- Rib inside a drone's wing, beside the boom that carries two lift rotors. It keeps the skins in shape where the lower one is cut open for the boom's hangers.
- Section: 262 mm chord, about 34 mm deep, skins 1.05 mm thick.
- Passing through, as (back from leading edge, up from chord plane): main spar 20 mm round at (70, 7.5), rear spar 10 mm at (170, 5.5), torque tube 50 x 20 mm with 3 mm corners at (136.5, 8.3).
- Rotor cables pass at (37, 4.5), in a channel 26 x 12 mm.
- A metal plate lies on the outboard face from 57.5 to 182 mm and takes the rotors' twist.
- Load: about 55 N of lift from the skins in a 3 g gust.
- 400 pieces a year, two per aircraft.

With the rotors' twist taken by the metal plate, the rib has to hold the profile and pass 55 N of lift to the spars. On the main spar alone that is 55 / (20 x 4) = 0.7 MPa, so 4 mm plywood is strong enough. The thickness serves mainly as a wide edge for gluing the skins and a flat seat for the plate.

The outline lies 1.25 mm inside the wing's surface: the skin plus 0.2 mm of glue. It stops at 92% of the chord, where the wing becomes too thin for a useful rib. The spar and tube holes are 0.2 mm over size, and the cables get a 26 x 12 mm window.

The torque tube takes most of the depth. At its rear end only about 2.0 mm of wood is left above and 1.6 mm below, so the rib needs care until it is bonded. Laser cutting makes those thin bridges without pushing on them.

The part in build123d (millimetres):

```python
"""Boom rib."""

import math
from functools import cache
from build123d import *

GLUE = 0.2  # bond line between a skin and what it covers
PLY_THICK = 4
WING_FOIL = (0.126, 0.036)
STATIONS = (0, 0.005, 0.02, 0.05, 0.1, 0.17, 0.26, 0.37, 0.5, 0.65, 0.82, 1)
SKIN = 1.05
EDGE = 1.3
SKIRT = 3
ROOT_CHORD, JOINT_CHORD, PANEL = 293, 231, 784
INNER_TAPER = (ROOT_CHORD - JOINT_CHORD) / PANEL
SPAR_AT = (70, 7.5)
SPAR = (20, 16.1)
DRAG_SPAR_AT, DRAG_SPAR = (170, 5.5), (10, 8)
TORQUE_AT = (136.5, 8.3)
TORQUE_TUBE = (50, 20, 1, 3)
RIB_GAP, ROOT_MATE = 1, -1  # gap between the end ribs of two wing pieces that meet; the place of its middle at the wing's root
DUCT_AT = (37, 4.5)
DUCT = (26, 12)
RIB_BACK = (RIB_GAP + PLY_THICK) / 2  # from the middle of the gap to a rib's
INNER_RIBS = {"root": ROOT_MATE + RIB_BACK, "sleeve": 226, "boom": 392, "joint": PANEL - RIB_BACK}


def halve(short, low, high):
    """The value between low and high at which short(value) stops being true."""
    for _ in range(18):
        low, high = ((low + high) / 2, high) if short((low + high) / 2) else (low, (low + high) / 2)
    return high


def outline(body, plane):
    """The body's section in that plane, laid flat."""
    cut = body.intersect(Face.make_rect(4000, 4000, plane))
    return plane.to_local_coords(max(cut.faces(), key=lambda face: face.area))


def shut(edge, *points):
    """The edge, closed through the points."""
    return Wire([edge, *Wire.make_polygon([edge @ 1, *points, edge @ 0], close=False).edges()])


def flank_points(row, foil, side, wall=0):
    """One side of an aerofoil from nose to tail, or wall inside it. Row: x, front, rear, sweep of the leading edge."""
    x, front, rear, sweep = *row[:3], 1.2 * row[3]  # a formed wall gathers in a tip's tight edge

    def point(f, nose=front):
        chord, naca = rear - nose, 0.2969 * f ** 0.5 - 0.126 * f - 0.3516 * f ** 2 + 0.2843 * f ** 3 - 0.1036 * f ** 4
        fat = max(1, (90 / chord) ** 0.5)  # the last sections of a tip keep some depth
        return Vector(x, nose + f * chord, fat * chord * (5 * foil[0] * naca + side * foil[1] * f * (1 - f) * (5 - 2 * f)) + EDGE * f)

    def inside(f):
        inward = (point(f + 1e-5) - point(f)).cross(Vector(1, 0, 0)).normalized()
        return point(f) + inward * wall * math.hypot(1, (point(f, front + sweep / 100) - point(f)).dot(inward) * 100)

    points = [Vector(x, front + wall * math.hypot(1, sweep), 0)]
    for f in STATIONS[1:]:
        y = points[0].Y + f * (rear - wall - points[0].Y)
        p = inside(halve(lambda g: inside(g).Y < y, 0, 1)) if wall else point(f)
        points.append(Vector(x, y, side * max(p.Z, 2 * f ** 0.5 * (1 - f) + 0.15 * f)))
    return points


def flank(points):
    return Edge.make_spline(points, parameters=[f ** 0.5 for f in STATIONS])


def ring(upper, lower):
    return Wire([flank(upper), Edge.make_line(upper[-1], lower[-1]), flank(lower)])


def aerofoil(row, foil, wall=0, side=0):
    """A closed section; with side 1 or -1 only that half, with a skirt past the chord plane."""
    if not side:
        return ring(flank_points(row, foil, 1, wall), flank_points(row, foil, -1, wall))
    points, past = flank_points(row, foil, side, wall), -side * (SKIRT + abs(wall) - 0.5)
    return shut(flank(points), (row[0], points[-1].Y + 0.2, past), (row[0], points[0].Y - 0.2, past))


def inner_row(x):
    return x, 0, ROOT_CHORD - INNER_TAPER * x, 0


@cache
def inner_body(wall=0, side=0):
    return Solid.make_loft([aerofoil(inner_row(x), WING_FOIL, wall, side) for x in (-12 - wall, PANEL + 12 + wall)], ruled=True)


CORE = SKIN + GLUE  # ribs and webs end this far inside the wing's surface


def pierce(rounds=(), windows=(), corner=2):
    """Takes round holes (place, d) and windows (place, size) out of the sketch in hand."""
    for at, d in rounds:
        add(Pos(*at) * Face(Wire.make_circle(d / 2)), mode=Mode.SUBTRACT)
    for at, size in windows:
        window = Face.make_rect(*size)
        add(Pos(*at) * (window.fillet_2d(corner, window.vertices()) if corner else window), mode=Mode.SUBTRACT)


def rib(section, thick, rear, rounds, windows=(), corner=1.5, shaped=(), front=-1000):
    """A flat piece across x: the section from front to rear, less round holes, windows and holes of other shapes."""
    with BuildPart() as part:
        with BuildSketch(Plane.YZ):
            add(section)
            with Locations(((front + rear) / 2, 0)):
                Rectangle(rear - front, 100, mode=Mode.INTERSECT)
            pierce(rounds, windows, corner)
            for hole in shaped:
                add(hole, mode=Mode.SUBTRACT)
        extrude(amount=thick / 2, both=True)
    return part.part


def fit(at, size):
    return at, size[0] + GLUE


def opening(at, width, height, corner, play=GLUE):
    with BuildSketch() as hole:
        with Locations(at):
            RectangleRounded(width + play, height + play, corner + play / 2)
    return hole.sketch


def torque_hole():
    return opening(TORQUE_AT, *TORQUE_TUBE[:2], TORQUE_TUBE[3])


name = "boom"
rounds = ()
windows = [(DUCT_AT, DUCT)]
shaped = [torque_hole()]

x = INNER_RIBS[name]
section = outline(inner_body(CORE), Plane.YZ.offset(x + PLY_THICK / 2))

result = rib(section, PLY_THICK, 0.92 * inner_row(x)[2], [fit(SPAR_AT, SPAR), fit(DRAG_SPAR_AT, DRAG_SPAR), *rounds], windows, shaped=shaped)
```
